Between a robot's tool flange and the plate that carries a camera there must be a rigid distance piece.

- Tool flange: rim 40 h8 standing 5 mm proud of a wider disc; four M5 threads on a 31.5 mm circle at 45°; a 5 H7 pin hole on the same circle at 0°.
- Camera plate: 25 mm in front of the tool face, with a centring recess 20 mm across and 2.5 mm deep. Four M5 × 35 screws come through it and reach the tool flange's threads.
- The camera must return to the same place and angle after removal.
- Peak load 29 N m bending.
- Close to the lens, so no glare. Every gram counts against the arm's payload.
- 200 a year.

Everything here is round and on one axis, so it is turned from 6061 bar and anodised black against glare.

For a repeatable seat it centres on the flange's rim, with a 4 mm deep skirt bored to 40.04 mm. The rim stands 5 mm proud, so the skirt ends 1 mm short of the disc and the tool face alone carries. A 4.98 mm reamed hole, 6 mm deep, holds a pressed 5 mm dowel that sets the adapter's angle. The plate needs a dowel too: held only by M5 screws in 5.5 mm holes, it can sit up to 0.9° off either way after removal. So the front face has a second 4.98 mm reamed hole, 6 mm deep, at 0° on the 31.5 mm circle, for a pressed 5 × 12 mm dowel that stands 6 mm out. The plate's designer is asked for a 5.02 mm reamed hole through the plate to match, which slides over the dowel. The play that remains, 0.01 mm at the dowel and 0.02 mm at the spigot, lets the plate turn 0.03 / 15.75, or 0.1°, either way. At the other end a spigot of 19.96 mm, 2 mm high, enters the plate's recess without touching bottom.

The body is 48 mm across, which leaves 4 mm of wall in the skirt. The long screws pass through four 5.5 mm holes and clamp plate, adapter and flange in one go, so no threads are needed here. A 14 mm bore takes out weight.

CAD program (CadQuery, mm):

```python
"""Camera adapter."""

import math
import cadquery as cq

LEAD_IN = 0.5
SLIP = 0.04  # play of a pilot or a bonded seat
CLEAR = {3: 3.4, 4: 4.5, 5: 5.5, 6: 6.6, 8: 9, 10: 11}
DRILL_POINT = 140
TOOL_RIM = 40
TOOL_PCD = 31.5
ADAPTER_D, ADAPTER_L = 48, 25


def revolved(profile):
    """The (radius, z) corners revolved about the z axis."""
    return cq.Workplane("XZ").polyline(profile).close().revolve(360, (0, 0, 0), (0, 1, 0))


def broken(profile, *corners, by=LEAD_IN):
    """The profile with a lead-in chamfer at these corners."""
    out = []
    for k, (r, z) in enumerate(profile):
        if k in corners:
            for other in (profile[k - 1], profile[(k + 1) % len(profile)]):
                share = by / math.dist(other, (r, z))
                out.append((r + (other[0] - r) * share, z + (other[1] - z) * share))
        else:
            out.append((r, z))
    return out


def reamed(d, depth):
    """The cutter of a blind reamed hole that enters at z = 0 and goes up."""
    core = round(d - 0.2, 1) / 2
    drilled = depth + 1 + core / math.tan(math.radians(DRILL_POINT / 2))
    return revolved([(0, 0), (d / 2, 0), (d / 2, depth), (core, depth), (core, depth + 1), (0, drilled)])


def adapter_profile():
    """z = 0 lies on the tool face; the skirt takes the rim of the ISO 9409-1 flange."""
    rim, spigot = (TOOL_RIM + SLIP) / 2, 10 - SLIP / 2
    return broken([(7, 0), (rim, 0), (rim, -4), (ADAPTER_D / 2, -4), (ADAPTER_D / 2, ADAPTER_L), (spigot, ADAPTER_L), (spigot, ADAPTER_L + 2), (7, ADAPTER_L + 2)], 2, 3, 4, 6)


def adapter_holes():
    """A pressed dowel in each end sets the angle: one to the tool flange, one to the camera plate."""
    screws = cq.Workplane("XY").polarArray(TOOL_PCD / 2, 45, 360, 4).circle(CLEAR[5] / 2).extrude(ADAPTER_L)
    pin = reamed(4.98, 6)
    return [
        screws,
        pin.translate((TOOL_PCD / 2, 0, 0)),
        pin.mirror("XY").translate((TOOL_PCD / 2, 0, ADAPTER_L)),
    ]


result = revolved(adapter_profile())
for hole in adapter_holes():
    result = result.cut(hole)
```
